In a cherry pitter, punches push the pits down through two openings, and something soft there must wipe each pit off as the punch goes back up. This is that part. Datum: the middle of the trough's flat underside.

- The trough's face is 23 wide with round ends, centred at y ±16.5, with a 14 mm pit hole at each centre.
- A plate clamps from below. Its central key, 15 (x) × 8 (y) and 1.6 high, meets the trough metal to metal and must place this part. The plate's holes are 15 across.
- Punch heads are 7 across, with cutting edges 5.6 across, and may run about 1 mm off centre.
- Pits 7 to 11 mm.
- Acid juice, hot washing, food contact.
- 20,000 a year.

The membrane has to stretch round a pit and close again, stay soft through washing and suit food. Silicone sheet does this, and a steel-rule die cuts the whole outline in one stroke.

The sheet is 2 mm thick. The key leaves 1.6, so the clamped membrane is squeezed by 0.4 mm, a fifth, however hard the screw is tightened. The outline follows the trough's face, and a 15 × 8 opening fits the key.

The two holes are 6.5 mm, so even a 7 mm pit is gripped, by 0.25 mm a side. Holes of 8 mm would miss the brief's smallest pits, by up to 1 mm: they could ride back up into the fruit, where someone may bite on them. An 11 mm pit stretches the hole by 69%, which silicone still takes. The price is a narrower punch. Cutting edges 5.6 mm across would have only 0.45 mm a side, and would cut the rim when they run 1 mm off centre. So, before this part is made, the punch's designer must bring them down to 4.4 mm across, which leaves 1.05 mm a side. The heads can stay 7 mm across: behind the edges, they stretch the hole by only 0.5 mm, or 8%. The narrowest web, beside the key, is 4 mm.

CAD program (OpenSCAD, mm):

```openscad
// Membrane. z = 0 is its underside, which lies on the plate, 1.6 below the trough's face once clamped.

$fn = 96;

STATION = 16.5;
STATIONS = [[0, STATION], [0, -STATION]];
MEMBRANE_T = 2;
MEMBRANE_W = 23;
MEMBRANE_HOLE = 6.5;  // the hole grips the smallest pit, 7 mm
KEY_L = 15;
KEY_W = 8;
KEY_R = 2;

module key() {
    offset(r = KEY_R)
        square([KEY_L - 2 * KEY_R, KEY_W - 2 * KEY_R], center = true);
}

// Each hole stretches round a pit and wipes it off the prongs.
module membrane() {
    linear_extrude(height = MEMBRANE_T)
        difference() {
            hull()
                for (p = STATIONS)
                    translate(p) circle(d = MEMBRANE_W);
            key();
            for (p = STATIONS)
                translate(p) circle(d = MEMBRANE_HOLE);
        }
}

membrane();
```
